Two of these guide the moving plate of an air slide, so 6,000 are needed a year. Each runs in two greased, PTFE-lined bushes, sized to 10 H7, which lie 0 to 10 mm and 30 to 40 mm behind the block's front face. The plate's rear face stands 3 mm ahead of the block at rest and 83.6 mm ahead at full stroke. The rod must fill both bushes throughout. In the plate it has an 8 mm seat 6.1 mm deep, and an M4 screw from the front holds it. For one rod of each pair the seat is a slot, 8.3 mm long toward the other rod, so that it can take the line of its bushes; the other rod's spigot is also wedged by a cotter from the plate's end. It bends with up to 1.4 N m at the front bush, and shop air and damp reach it.

At full stroke the rod must span 83.6 + 40 = 123.6 mm from plate to the inner bush's end. With a 0.8 mm chamfer for entering the bushes, that makes 124.4 mm, so the shank is 125 mm long.

It is turned from cold-drawn 304 bar, ground to 9.94 mm and hard chromed to 9.96 mm. Stainless steel resists the damp, and chrome gives the bushes a hard, smooth face. The play is 0.04 to 0.065 mm. Bending stress in the shank is 1,400/96 = 15 MPa, so stiffness and fit matter here, not strength.

The front has a 7.97 mm spigot, 5.8 mm long, which stays 0.3 mm off the seat's floor. The screw therefore pulls the shoulder hard on the plate, and that shoulder sets the rod square. For this reason the shoulder must be square to the shank: shoulder and spigot are cut in one chucking, with the rod held true by its ground shank. The M4 thread is 10 mm deep.

The part in CadQuery (millimetres):

```python
"""Guide rod, as ground, before chroming. Z runs rearward from the spigot's front end; the shoulder that meets the plate is at z = 5.8."""

from math import radians, tan
import cadquery as cq

TAP_DRILL = {3: 2.5, 4: 3.3, 5: 4.2}
POINT = tan(radians(31))  # length of a 118 degree drill point over its radius
BREAK = 0.3  # chamfer on mouths and edges
GUIDE_D = 9.94
GUIDE_L = 125
GUIDE_CHAMFER = 0.8
SPIGOT_D = 7.97
SPIGOT_L = 5.8
GUIDE_THREAD_DEPTH, GUIDE_DRILL_DEPTH = 10, 11.5
SCREW = 4  # M4 thread in the rod's front end


def half_section(*points):
    """An outline of (radius, z) points, to be revolved about Z."""
    return cq.Workplane("XZ").polyline(points).close()


def drilled(d, depth):
    """Half outline of a blind hole that ends in the drill's point."""
    return [(d / 2, depth), (0, depth + POINT * d / 2)]


def tapped_hole(size, thread_depth, drill_depth):
    """The room of a chamfered, blind tapped hole along +Z."""
    r, core = size / 2, TAP_DRILL[size]
    return half_section(
        (0, 0), (r + 0.2, 0), (r, 0.2), (r, thread_depth), (core / 2, thread_depth), *drilled(core, drill_depth)
    ).revolve(360, (0, 0, 0), (0, 1, 0))


s, r, end = SPIGOT_D / 2, GUIDE_D / 2, SPIGOT_L + GUIDE_L
rod = (
    half_section(
        (0, 0), (s - BREAK, 0), (s, BREAK), (s, SPIGOT_L), (r, SPIGOT_L), (r, end - GUIDE_CHAMFER), (r - GUIDE_CHAMFER, end), (0, end)
    )
    .revolve(360, (0, 0, 0), (0, 1, 0))
    .cut(tapped_hole(SCREW, GUIDE_THREAD_DEPTH, GUIDE_DRILL_DEPTH))
)

result = rod
```
